- Separates the mains windings of a transformer coil from the low-voltage windings wound over them.
- It must help the coil withstand 3 kV for one minute, with at least 12 mm of surface path between the two sides.
- Datum: the coil's axis. The surface below is 23.3 mm out at the sides and 32.2 mm at the middle of front and rear.
- The bobbin's flanges are 85.5 mm apart. Mains windings end 5 mm short of them and low-voltage windings 8 mm short, with margin tape in between.
- At the sides it may add 0.5 mm at most, because the next coil is close.
- It carries the winding tension of 2 mm copper wire.
- Varnished; up to 130 °C.
- 6,000 a year.

A spark can go through the barrier or creep round its edge. Against the first, polyester film is wound on in several turns to 0.4 mm, so that a flaw in one turn is covered by the next. That stays inside the 0.5 allowed at the sides.

Against the second, the film is as wide as the space between the flanges, 85.5 mm. A creeping path has to climb 5 mm to the edge, cross 0.4 and come down 8 on the other side: 13.4 mm in all. A film that stopped level with the windings would lose most of it.

The film follows the surface below at an even 0.4, also over the bulge at front and rear. The margin tapes support it at both ends when the heavy wire goes on. The 3 kV still has to be proved by test.

The model, in FreeCAD:

```python
"""Barrier."""

import FreeCAD as App
import Part
from FreeCAD import Vector

WINDOW_H = 90
BOBBIN_H = WINDOW_H - 0.5
TUBE_W, TUBE_D, TUBE_R = 33.4, 45.6, 1.5
FLANGE_T = 2
TAP_WINDING = (23.3, 32.2)  # three layers take 2.25
BARRIER = (23.7, 32.6)
WINDING_H = BOBBIN_H - 2 * FLANGE_T


def coil_section(layer):
    """Concentric with the tube's corners, so that a layer is nowhere thinner than in the core's window."""
    half_w, half_d = layer
    x, y = TUBE_W / 2 - TUBE_R, TUBE_D / 2 - TUBE_R
    corner_r = half_w - x
    edges = []
    for side in (1, -1):
        start, corner, end = Vector(side * x, -side * y), Vector(side * x, side * y), Vector(-side * x, side * y)
        edges.append(Part.LineSegment(start, corner).toShape())
        edges.append(Part.Arc(corner, Vector(0, side * (half_d - corner_r)), end).toShape())
    return Part.Face(Part.Wire(edges)).makeOffset2D(corner_r)


outside = coil_section(BARRIER)
inside = coil_section(TAP_WINDING)
height = WINDING_H

layer = outside.extrude(Vector(0, 0, height)).cut(inside.extrude(Vector(0, 0, height)))

result = layer.translated(Vector(0, 0, -height / 2))
Part.show(result)
```
